The lifting hoop of a 60 kg underwater vehicle has two M10 legs that pass down through a foam float to a steel bridge plate. A nut above the float and one below the bridge clamp each leg. Something has to carry that clamping past the foam.

Requirements:
- Distance from the bridge's top face to the underside of the upper washer: 47 mm.
- The washer is 20 mm across; the hole in the foam is 20 mm.
- The M10 leg passes through freely.
- Clamp force up to 20 kN, from a fully tightened stainless nut. It must not relax with time, or the hoop works loose.
- Sea water; the part stays wet.
- 40 a year.

Foam can't hold 20 kN, so the force must run from washer to bridge through a stiff tube. The narrowest section is at the ends, where a 0.5 mm chamfer leaves a ring of 18.5 over 10.5 mm: 182 mm², so 110 MPa. A plastic would creep or crush at that stress. 316 yields at about 205 and suits the sea and the steel on either side.

It is turned from bar and drilled through. The length is 47 mm, the same as the gap, so the washer lands on steel and not on the foam. The bore of 10.5 mm clears the thread. The outside, 19.5 mm, uses nearly all of the 20 mm hole, since every bit of wall lowers the stress, and still slides in by hand. The chamfers help it enter the foam without tearing the edge.

The part in CadQuery (millimetres):

```python
"""Hoop sleeve."""

import cadquery as cq

FLOAT_TOP = 541
BAY_TOP = 494
PILLAR_D = 20
CLEAR = {3: 3.4, 4: 4.5, 5: 5.5, 6: 6.6, 8: 9, 10: 10.5}  # clearance holes

bore = CLEAR[10]
high = FLOAT_TOP - BAY_TOP

result = (
    cq.Workplane("XY")
    .circle((PILLAR_D - 0.5) / 2)
    .extrude(high)
    .edges()
    .chamfer(0.5)
    .cut(cq.Workplane("XY").circle(bore / 2).extrude(high))
)
```
